A spring-applied motor brake needs the plate that its springs press on the friction disc and its magnet pulls back. Datum: axis and the magnet's pole face.
- Poles: radius 11 to 22 and 32.5 to 44; about 1 T in the gap.
- Travel: 0.2 mm new, 0.4 mm worn.
- Six springs, 7 mm across, 48 N each, at radius 37.5, at 45° and every 60°.
- Three fixed 7 mm posts at radius 37.5, at 75° and every 120°, guide it and take 3.05 N m.
- Three 7 mm screw heads at the same radius, at 15° and every 120°, stand 2.8 mm proud of the poles.
- Friction ring: radius 27 to 33.3.
- Shaft: 21 mm, turning. A tape closes the brake at radius 44.
- Up to 6 mm thick; 20,000 a year.

The travel is only 0.2 mm, so flatness matters most. The plate is stamped from S235 strip, then ground on both faces and blackened.

Thickness follows the flux. The inner pole faces it with 1,070 mm². At radius 22 a 4.8 mm plate offers 2π x 22 x 4.8 = 660 mm², so 1 T in the gap becomes 1.6 T in the steel, about as far as mild steel should go.

Six open notches in the rim do the rest. Three are 7.2 mm wide and slide on the posts with 0.1 mm a side; each post takes 3.05/(3 x 0.0375) = 27 N. Three are 9 mm wide and clear the screw heads. The springs press on the full rim between them.

The rim's radius is 43.3, 0.7 mm inside the tape, and the 24 mm bore clears the shaft by 1.5 mm.

The model, in CadQuery:

```python
"""Armature. z = 0 is its face toward the poles, 0.2 mm off them when the brake is new and applied."""

import math

import cadquery as cq

BRAKE_PCR = 37.5
BRAKE_ANGLE = 15
SPACER_ANGLE = 75
ARMATURE_T = 4.8
ARMATURE_R = 43.3
ARMATURE_BORE = 24
SPACER_D = 7
GUIDE_PLAY = 0.2
HEAD_NOTCH = 9


def notched_disc(rim, bore, notches, thickness):
    """A brake plate with open notches: (width, angle of the first of three)."""
    disc = cq.Workplane("XY").circle(rim).circle(bore / 2).extrude(thickness)
    for width, angle in notches:
        disc = (
            disc.polarArray(BRAKE_PCR + 6, angle, 360, 3)
            .slot2D(12 + width, width)
            .cutBlind(thickness)
        )

    def at_notch_mouth(edge):
        c = edge.Center()
        return math.hypot(c.x, c.y) > rim - 0.01 and abs(c.y) > 0.1

    return disc.edges("|Z").filter(at_notch_mouth).fillet(2)


result = notched_disc(
    ARMATURE_R,
    ARMATURE_BORE,
    [(SPACER_D + GUIDE_PLAY, SPACER_ANGLE), (HEAD_NOTCH, BRAKE_ANGLE)],
    ARMATURE_T,
)
```
